The frame of a floor-standing spraying machine needs members that run front to back between its corner posts, at four heights on each side. Each fills the 720 mm between two 40 × 40 mm posts and lies flush with them. At one height it also carries a moving gantry on two 40 mm pads on its inner face, centred 27 and 627 mm from the front end, with 330 N downward in all and 430 N sideways at the rear pad when the carriage stops. Water-based polish mist reaches it, and 480 are needed a year.

One piece has to serve all four heights, so the gantry's load sizes it. I take 304 square tube, 40 × 40 × 2 mm, which matches the posts and stands the wet mist. The sideways force gives 430 × 93 × 627 / 720 = 35 N m at the rear pad. With a section modulus of 3,540 mm³ that is 9.8 MPa. The 330 N downward, even if all of it stood on the rear pad, adds 330 × 93 × 627 / 720 = 27 N m, or 7.5 MPa. The 17 MPa in all is far below the 205 MPa at which 304 yields, so a heavier wall would add only mass.

The tube is sawn square to 720 mm and welded to the posts at both ends. That would close it completely, so a 4 mm hole in one wall, 40 mm from an end, lets the welding gas out.

CAD program (FreeCAD, mm):

```python
"""Side rail, drawn standing: z runs from its front end to its rear end, and -y, where the vent is, faces down in the machine."""

import FreeCAD as App
import Part
from FreeCAD import Vector

BACK = Vector(0, 1, 0)
DEPTH = 800
TUBE, TUBE_WALL, TUBE_R = 40, 2, 3
BAY_D = DEPTH - 2 * TUBE
VENT_D = 4  # lets the welding gas out of each rail


def rounded_bar(w, h, r, length):
    bar = Part.makeBox(w, h, length, Vector(-w / 2, -h / 2, 0))
    corners = [e for e in bar.Edges if abs(e.Length - length) < 1e-6]
    return bar.makeFillet(r, corners)


def box_tube(w, h, wall, r, length):
    outer = rounded_bar(w, h, r, length)
    inner = rounded_bar(w - 2 * wall, h - 2 * wall, r - wall, length)
    return outer.cut(inner)


length = BAY_D

rail = box_tube(TUBE, TUBE, TUBE_WALL, TUBE_R, length)
vent = Part.makeCylinder(VENT_D / 2, TUBE_WALL, Vector(0, -TUBE / 2, TUBE), BACK)
rail = rail.cut(vent)

result = rail
Part.show(result)
```
